In a servo motor's aluminium nose, a 6204 bearing (47 mm outside) must be clamped against its shoulder by a ring screwed in behind it, with about 5 kN when cold. The hub has an M49 x 1 thread from 1.1 to 6 mm behind the bearing's face, with a relief between. Only the bearing's outer ring, outside 41 mm diameter, may be touched; a 28 mm shaft collar turns inside, and the ring has to reach its place through a 50 mm bore, driven by a long tubular tool with 40 N m. The gear pushes the bearing against it with up to 400 N, the place is greasy and warm, and 2,000 are needed a year.

At 5 kN and with a thread on its rim, this is a turned part, and free-cutting steel 11SMnPb30 threads cleanly. The ring is 6 mm thick and fills the hub's thread and relief.

Its front face stands 0.5 mm proud outside 41 mm diameter, so it presses on the outer ring alone. Inside the bearing's 1 mm corner radius, and less the tool's holes, that land has about 260 mm² on the bearing, which gives 19 MPa. The bore of 32 mm leaves 2 mm all round the shaft's collar.

Slots in the rim would cut the thread, so the tool drives four 4 mm holes on a 39 mm circle. At 40 N m each pin carries 40/(4 × 0.0195) = 510 N. The warm aluminium hub eases the clamp, so the thread is set with high-strength locking compound.

CAD program (build123d, mm):

```python
"""Bearing lock ring. Screwed into the hub with 40 N m, it clamps the front bearing's outer ring against its shoulder with about 5 kN.

The warm aluminium hub lets that clamp go, so the ring is set with high-strength thread-locking compound for 150 C.

The ring's rear face is at z = 0, and its land meets the bearing's face at z = 6. HUB_Z and FRONT_Z are stations along the motor's shaft, and only their difference counts here."""

from build123d import *

HUB_Z = 34
FRONT_Z = 40
RING_D = 49
RING_BORE = 32
RING_LAND_D = 41
RING_EDGE = 0.7
RING_HOLES, RING_HOLE_D, RING_PCD = 4, 4, 39  # for a tubular pin driver
RING_CLEAR = 0.5
LEAD_IN = 0.5
RING_T = FRONT_Z - HUB_Z
UP = (Align.CENTER, Align.CENTER, Align.MIN)


def outline(corners, plane=Plane.XY):
    """A face from corners (u, v), or (u, v, radius) where the corner is rounded."""
    with BuildSketch(plane) as face:
        with BuildLine():
            Polyline(*[c[:2] for c in corners], close=True)
        make_face()
        for u, v, radius in (c for c in corners if len(c) == 3):
            fillet(face.vertices().sort_by_distance((u, v, 0))[0], radius)
    return face.sketch


def section(corners):
    """Half the section of a round piece, from corners (diameter, z) or (diameter, z, radius)."""
    return outline([(c[0] / 2, *c[1:]) for c in corners], Plane.XZ)


edge = RING_EDGE
with BuildPart() as ring:
    revolve(section([(RING_BORE, LEAD_IN), (RING_BORE + 2 * LEAD_IN, 0), (RING_D - 2 * edge, 0), (RING_D, edge), (RING_D, RING_T - edge), (RING_D - 2 * edge, RING_T),
                     (RING_LAND_D, RING_T), (RING_LAND_D - 2 * RING_CLEAR, RING_T - RING_CLEAR), (RING_BORE, RING_T - RING_CLEAR)]), Axis.Z)
    with PolarLocations(RING_PCD / 2, RING_HOLES):
        Cylinder(RING_HOLE_D / 2, RING_T, align=UP, mode=Mode.SUBTRACT)

result = ring.part
```
